- Purpose: brakes a folding hinge, so that a robot's mast doesn't fall when its locks are out.
- Seat, in the end of a nylon link: 27.3 mm wide and 2.5 deep. The washer stays fixed in it.
- Datum: the seat's floor. The face it rubs on stands at 3.0.
- Rubbing partners: zinc-plated steel, hard-anodised aluminium or nylon, depending on the hinge.
- An 8 mm pin passes through; the link's bore has a lead-in 9.3 wide.
- Pressed with a steady 1,200 N; turned by hand, up to 170°, a few times a day.
- Each washer has to give at least 2.3 N m, without grease.
- Eight per robot, 800 a year.

Steady friction under a standing load, with no creep worth speaking of, points to cotton-phenolic. A soft plastic would flow and let the springs relax. Turned from rod, the washers need no tool.

The outside is 27 mm, to drop into the seat, and the thickness 3, so it stands 0.5 mm proud and keeps the link itself from rubbing. The 15 mm bore keeps the contact away from the pin, where it would take up force but give little torque.

After a 0.5 mm chamfer the face runs from 15 to 26 mm. Its mean radius is 10.25 mm, so at a friction of 0.3 it gives 1,200 × 0.3 × 0.01025 = 3.7 N m. The pressure is 1,200/354 = 3.4 MPa. The chamfer keeps a square edge off the partner. The parted face is the one that gets glued.

The part in CadQuery (millimetres):

```python
"""Friction washer."""

import cadquery as cq

LEAD_IN = 0.5
WASHER = (27, 15, 3)


def tube(outside, inside, length):
    return cq.Workplane("XY").circle(outside / 2).circle(inside / 2).extrude(length)


outside, inside, thick = WASHER
result = (
    tube(outside, inside, thick)
    .faces(">Z")
    .edges(cq.selectors.RadiusNthSelector(-1))
    .chamfer(LEAD_IN)
)
```
